This shaft joins a hollow belt pulley to a coupling beside it. Everything is measured along the axis from the pulley's middle.

- Pulley: aluminium, 14 mm bore, 52 mm long, with a 5 mm keyway through it, 8.2 mm from the axis. Beyond ±13 mm its wall is only 3 mm and carries ball bearings.
- Key: 5 mm wide, 3 mm high, 25 mm long, round-ended, centred on the pulley.
- Coupling: a clamp hub bored 14 mm, from 34 to 53 mm. Its flexing discs start at 53 mm and must stay free.
- Torque up to 3.5 N m, reversing.
- The shaft must not creep along the bore.
- 1,000 a year.

Torque is no problem at this diameter. Taking only the 12.1 mm left under the keyseat, 16 × 3,500/(π × 12.1³) gives 10 MPa. Plain C45, turned and with a milled keyseat, is ample.

The fit matters more. A shaft tight over its whole length would leave the thin journals stretched inside their bearings. So it is 0.04 mm oversize only within ±13 mm, under the teeth, where the pulley is thick. Elsewhere it is 13.98 mm and slides. The tight length stops it creeping and the key takes the torque.

If the tight length began with a square step, 0.03 mm high, it would shave the soft bore on its way in and loosen the fit. So the edge at −13 mm has a taper from 13.98 to 14.04 mm over 2 mm, which leaves 24 mm at full size. The shaft is pressed in from the coupling's side, with that edge leading. This is done before the bearings go on, because the tight length stretches the near journal as it passes.

The keyseat is 1.9 mm deep, which puts the key's top 0.1 mm under the keyway's roof. The shaft runs from the pulley's far end at −26 mm to 51 mm: 17 mm inside the clamp hub, and 2 mm short of the discs.

The part in CadQuery (millimetres):

```python
"""Stub shaft. Pressed in under the teeth only, so that the pulley's thin journals keep their size."""

import cadquery as cq

PRESS = 0.04
PRESS_TAPER = 2  # leads the tight length into the soft bore
LEAD_IN = 0.4
SHAFT_PLAY = 0.02
PULLEY_W = 26
PULLEY_L = 52
PULLEY_BORE = 14
KEY = (25, 5, 3)
KEYSEAT_DEPTH = 1.9
STUB_OUT = 51
STUB_SHAFT = (PULLEY_BORE, PRESS, PULLEY_W / 2, -PULLEY_L / 2, STUB_OUT)


def seated_shaft(d, tight, half, z0, z1):
    """Tight in a bore of d within half of z = 0, and a sliding fit beyond. The end at z0 goes in first, so the tight length tapers toward it."""
    slide, grip = (d - SHAFT_PLAY) / 2, (d + tight) / 2
    return (
        cq.Workplane("XZ")
        .polyline([(0, z0), (slide - LEAD_IN, z0), (slide, z0 + LEAD_IN), (slide, -half), (grip, PRESS_TAPER - half), (grip, half),
                   (slide, half), (slide, z1 - LEAD_IN), (slide - LEAD_IN, z1), (0, z1)])
        .close()
        .revolve(360, (0, 0, 0), (0, 1, 0))
    )


def make_key(size, spot):
    """Along z, rising toward +x from spot."""
    length, width, height = size
    return cq.Workplane("YZ", origin=spot).slot2D(length, width, 90).extrude(height)


shaft = seated_shaft(*STUB_SHAFT)
result = shaft.cut(make_key(KEY, (PULLEY_BORE / 2 - KEYSEAT_DEPTH, 0, 0)))
```
